- Cools a 27 mm square chip of 5.4 W on a server card. Air is up to 55 °C at 1.5 m/s, mostly along x but sometimes aslant; allow a rise of 25 K.
- Datum: the chip's centre, at this part's underside. A 24 x 24 thermal pad lies between the two.
- Clamped by two pins, 2.8 across, at (−29.6, 20.35) and (29.6, −20.35). Their 5 mm heads have their undersides at z 8.6. Springs under the heads are 4.4 across, 10 long when free, 2.27 N/mm.
- The springs must hold the part down in a 30 g shock.
- Room: x −37.4 to 35.4, y −26.5 to 29.6, z up to 11.8.
- Mass: 45 g at most.
- 100,000 a year, at low cost.

Air that may come aslant rules out straight fins, so this is a field of round pins.

Aluminium 6063-T6 is forged in one blow, which forms every pin at once. The chip face is then skimmed flat, two 3.2 holes are drilled, and the part is anodised black. The volume is 13 cm³: 35 g in aluminium, but 116 g in copper.

The base is 70 x 49 x 2. Its thickness leaves the springs 6.6 long, so they press with 2 × 3.4 × 2.27 = 15.4 N, against 0.035 × 9.81 × 30 = 10.3 N in the shock.

The pins are 9.3 high, for 11.3 in all. They taper by 2° a side from 2.2 to 1.55 so that they leave the die. At 3.7 pitch, 19 by 13 would make 247; four are left out round each clamp for the spring and head, which leaves 239. With the bare base they give about 0.0156 m². At an assumed 20 W/m²K that means a rise of 17 K.

The model, in FreeCAD:

```python
"""Heat sink."""

from math import radians, tan
import FreeCAD as App
import Part
from FreeCAD import Vector

HOLE_D = 3.2
SINK = (70, 49, 2)
SINK_DRAFT = 3
SINK_CORNER = 1
FIN_COUNT, FIN_PITCH, FIN_H, FIN_D, FIN_DRAFT = (19, 13), 3.7, 9.3, 2.2, 2
CLAMPS = [(-8 * FIN_PITCH, 5.5 * FIN_PITCH), (8 * FIN_PITCH, -5.5 * FIN_PITCH)]

grid = [((i - (FIN_COUNT[0] - 1) / 2) * FIN_PITCH, (j - (FIN_COUNT[1] - 1) / 2) * FIN_PITCH)
        for i in range(FIN_COUNT[0]) for j in range(FIN_COUNT[1])]
fins = [(px, py) for px, py in grid
        if all(abs(px - x) > 1.2 * FIN_PITCH or abs(py - y) > FIN_PITCH or abs(px) < abs(x) - 1
               for x, y in CLAMPS)]

fin = Part.makeCone(FIN_D / 2, FIN_D / 2 - FIN_H * tan(radians(FIN_DRAFT)), FIN_H)
fin = fin.makeFillet(0.3, [e for e in fin.Edges if e.BoundBox.ZMin > FIN_H / 2])


def sink_outline(z):
    """Outline of the drafted plate at height z."""
    length, width = SINK[0] - 2 * SINK_CORNER, SINK[1] - 2 * SINK_CORNER
    core = Part.makePlane(length, width, Vector(-length / 2, -width / 2, z))
    return core.makeOffset2D(SINK_CORNER - z * tan(radians(SINK_DRAFT))).OuterWire


sink = Part.makeLoft([sink_outline(0), sink_outline(SINK[2])], True, True)
for x, y in CLAMPS:
    sink = sink.cut(Part.makeCylinder(HOLE_D / 2, SINK[2] + 2, Vector(x, y, -1)))

result = sink.fuse([fin.translated(Vector(x, y, SINK[2])) for x, y in fins])
Part.show(result)
```
